- Ends the upper-arm tube of a robot, so that it can be screwed to a cast housing.
- Tube: aluminium, its end turned to 61.9 outside and 55 inside, with a shoulder to Ø65 that lies 25 from the end. Two opposite 5.2 holes for cross pins, 20 from the end.
- Housing, from its face: a Ø70 bore 16 deep; six M6 threads on Ø80; a 5 mm dowel midway between two of them, which sets the arm's heading. The housing's end is Ø92.
- Bending: 412 N m at peak in work, and 1.6 kN m in a crash.
- The joint must not creep round or slide off, even if an adhesive ages.
- Coolant mist indoors.
- 400 a year, two in each arm.

Everything here is round about the tube's axis, so I turn it from thick 6061 tube. Spigot and bore come from one chucking, which keeps the arm straight.

The flange is 92 by 10, with a 70 spigot 15 long. The tube's end enters all 25 mm and stops on its shoulder. The bore is 62, which leaves 0.05 all round for epoxy. In the crash the bond's shear is 1.6×10⁶ / (π × 31² × 25) = 21 MPa, which is near what epoxy holds, so it needs a test. Two 5 mm cross pins through the rim keep the tube from sliding off if the bond fails. But its 5.2 holes leave them 0.1 of play each way, which lets it turn by 0.1 / 31 = 0.0032 rad, or about 0.2°, so the joint can still creep round that far. The tube must come without these holes: they are to be drilled and reamed through the flange's once the epoxy has cured, so that the pins fit tightly in both.

If the flange tips on its rim, the most loaded M6 carries about 8 kN in the crash, which an 8.8 screw stands.

The part in FreeCAD (millimetres):

```python
"""Tube flange."""

import math
import FreeCAD as App
import Part
from FreeCAD import Vector

CLEAR = {3: 3.4, 4: 4.5, 5: 5.5, 6: 6.6, 8: 9, 10: 11, 12: 14}
SLIP = 0.04  # a spigot is this much under its seat
TIGHT = 0.02  # a cross pin's hole is this much under the pin, and the clocking dowel's hole is this much over the dowel
LEAD = 0.5  # lead-in chamfer
TUBE_END_D = 62
SOCKET_D, FLANGE_T, FLANGE_PCD, FLANGE_SPIGOT_D, FLANGE_SPIGOT_L = 92, 10, 80, 70, 15
FLANGE_PIN = (5, 18)
FLANGE_KEY = (5, 12)
FLANGE_KEY_ANGLE = 30


def spaced(count, first=0):
    return [first + 360 * k / count for k in range(count)]


def turn(angle):
    return App.Placement(Vector(0, 0, 0), App.Rotation(Vector(0, 0, 1), angle))


def ring(z, pcd, angles):
    return [turn(a) * App.Placement(Vector(pcd / 2, 0, z), App.Rotation()) for a in angles]


def radial(z, r, angles):
    outward = App.Rotation(Vector(0, 1, 0), 90)
    return [turn(a) * App.Placement(Vector(r, 0, z), outward) for a in angles]


def holes(places, d, depth):
    """Like holes. Each place lies at a mouth, with its z out of the metal."""
    drill = Part.makeCylinder(d / 2, depth, Vector(0, 0, -depth))
    return [drill.transformed(place.toMatrix()) for place in places]


def broken(outline):
    """An outline of (r, z) corners; a third number chamfers that corner."""
    points = []
    for before, here, after in zip(outline[-1:] + outline[:-1], outline, outline[1:] + outline[:1]):
        size = here[2] if len(here) > 2 else 0
        for other in (before, after) if size else (after,):
            share = size / math.dist(here[:2], other[:2])
            points.append((here[0] + (other[0] - here[0]) * share, here[1] + (other[1] - here[1]) * share))
    return points


def turned(outline):
    """Revolves an (r, z) outline about the z axis."""
    points = [Vector(r, 0, z) for r, z in broken(outline)]
    section = Part.Face(Part.makePolygon(points + points[:1]))
    return section.revolve(Vector(0, 0, 0), Vector(0, 0, 1), 360)


TUBE_FLANGE = [(TUBE_END_D / 2, -FLANGE_SPIGOT_L, LEAD), (FLANGE_SPIGOT_D / 2 - SLIP / 2, -FLANGE_SPIGOT_L, LEAD), (FLANGE_SPIGOT_D / 2 - SLIP / 2, 0),
               (SOCKET_D / 2, 0), (SOCKET_D / 2, FLANGE_T, 1), (TUBE_END_D / 2, FLANGE_T, LEAD)]
FLANGE_SCREWS = holes(ring(FLANGE_T, FLANGE_PCD, spaced(6)), CLEAR[6], FLANGE_T)
FLANGE_DOWEL = holes(ring(FLANGE_T, FLANGE_PCD, [FLANGE_KEY_ANGLE]), FLANGE_KEY[0] + TIGHT, FLANGE_T)
FLANGE_PINS = holes(radial(FLANGE_T / 2, SOCKET_D / 2, (90, 270)), FLANGE_PIN[0] - TIGHT, (SOCKET_D - TUBE_END_D) / 2 + 1)

flange = turned(TUBE_FLANGE)
flange = flange.cut(FLANGE_SCREWS + FLANGE_DOWEL + FLANGE_PINS)

result = flange
Part.show(result)
```
